While a screw is driven, a turning nest block needs support from below at both sides, and each of two sliding jaws brings one support in. From the jaw's inner face and lower edge: the jaw has M4 clearance holes 37 mm up, 28 mm apart; with the jaw shut, the block's underside is 47 mm up and begins 6 mm in. Between the jaws lies their gripper, its top 29 mm up. With a screw off the middle, one side may take 150 N. The jaw then backs off 14 mm and the block turns about an axis 70 mm up and 49 mm in, its corners sweeping a 36.2 mm radius; along the axis there is room for 23 mm to the front and 22 mm to the rear of the holes' middle, and 600 pieces a year are needed.

The support has to reach under the block yet get out of its way within 14 mm. Its upper step is 12 mm long, so 6 mm lie under the block when the jaw is shut and its end is 8 mm clear of the block's side when open.

The step's top is 46.95 mm up. The 0.05 mm of play lets the jaw slide in freely, and the block settles on the rest under load. That height matters most, so the piece is milled from a block of 6061. Milling alone doesn't hold the play, as the jaw's 4.5 mm holes let the piece sit up to 0.25 mm too high or too low. So it is set at assembly: with the jaw shut, the step is pressed up against a 0.05 mm feeler under the block, and then the two screws are tightened. Half a turn brings the block's other side down, and screws are driven there too; if the feeler doesn't pass under that side, the piece is set again there.

Below, a second step 37 mm up runs on to 28 mm from the jaw. Its underside, 30 mm up, passes 1 mm over the gripper. With the jaw open its corner is 39.1 mm from the axis, 2.9 mm outside the sweep.

A width of 42 mm leaves 2 mm to the front and 1 mm to the rear. Two M4 threads, 7.5 mm deep, take screws from the jaw's outer side. At 150 N on a 12 mm lever the load is 1.8 N m, which is small for this section.

The part in build123d (millimetres):

```python
"""Jaw rest. With the jaw shut, its upper step lies under the nest block and takes the thrust while a screw is driven. Origin: the jaw's inner face, at its lower edge; inward is -x."""

import math
from build123d import *

def grid(across, along):
    return [(a, b) for a in across for b in along]


def pair(size):
    return (-size / 2, size / 2)


PITCH = {3: 0.5, 4: 0.7, 5: 0.8, 6: 1, 8: 1.25}
FIXTURE = (120, 120, 12)
ROTARY_Z = 83
REST_W = 42
REST_SCREWS = grid(pair(28), (37,))
NEST_BLOCK = (58, 45, 46)
FINGER_Z = 1
REST_PLAY = 0.05
REST_TOP = ROTARY_Z - NEST_BLOCK[2] / 2 - FIXTURE[2] - FINGER_Z - REST_PLAY
REST_LINE = [(0, 30), (0, REST_TOP), (-12, REST_TOP), (-12, 37), (-28, 37), (-28, 30)]
WAYS = {"+X": (1, 0, 0), "-X": (-1, 0, 0), "+Y": (0, 1, 0), "-Y": (0, -1, 0), "+Z": (0, 0, 1), "-Z": (0, 0, -1)}
CUT = Mode.SUBTRACT
HANGING = (Align.CENTER, Align.CENTER, Align.MAX)


def spots(face, level, points):
    """Places on a face, each with z pointing out of it."""
    k = "XYZ".index(face[1])
    return [Plane((*p[:k], level, *p[k:]), x_dir=(0, 1, 0) if k == 0 else (1, 0, 0), z_dir=WAYS[face]).location for p in points]


def holes(face, level, points, d, depth, lead_in=0):
    with Locations(*spots(face, level, points)):
        Cylinder(d / 2, depth, align=HANGING, mode=CUT)
        if lead_in:
            Cone(d / 2, d / 2 + lead_in, lead_in, align=HANGING, mode=CUT)


def tapped(face, level, points, m, depth, through=False):
    holes(face, level, points, m, depth)
    if not through:
        holes(face, level, points, round(m - PITCH[m], 1), depth + 3 * PITCH[m])


def outline(points, radius=0):
    """A polygon; a third number at a corner, or radius, rounds it."""
    corners, ends, edges = [Vector(*p[:2]) for p in points], [], []
    for k, corner in enumerate(corners):
        r = points[k][2] if len(points[k]) > 2 else radius
        back, on = (corners[k - 1] - corner).normalized(), (corners[(k + 1) % len(corners)] - corner).normalized()
        half = math.acos(max(-1, min(1, back.dot(on)))) / 2
        reach = r / math.tan(half)
        ends.append((corner + back * reach, r and corner + (back + on).normalized() * (r / math.sin(half) - r), corner + on * reach))
    for (start, middle, end), following in zip(ends, ends[1:] + ends[:1]):
        if middle:
            edges.append(Edge.make_three_point_arc(start, middle, end))
        if (following[0] - end).length > 1e-6:
            edges.append(Edge.make_line(end, following[0]))
    return Face(Wire(edges))


def prism(axis, span, sections, mode=Mode.ADD, at=Location()):
    """Extrudes one or more sections along an axis."""
    plane = {"X": Plane.YZ.offset(span[0]), "Y": Plane.XZ.offset(-span[0]), "Z": Plane.XY.offset(span[0])}[axis]
    way = Plane(at).from_local_coords(Vector(WAYS["+" + axis])) - at.position
    extrude([at * (plane * s) for s in (sections if isinstance(sections, list) else [sections])], amount=span[1] - span[0], dir=way, mode=mode)


with BuildPart() as p:
    prism("Y", pair(REST_W), outline(REST_LINE))
    tapped("+X", 0, REST_SCREWS, 4, 7.5)

result = p.part
```
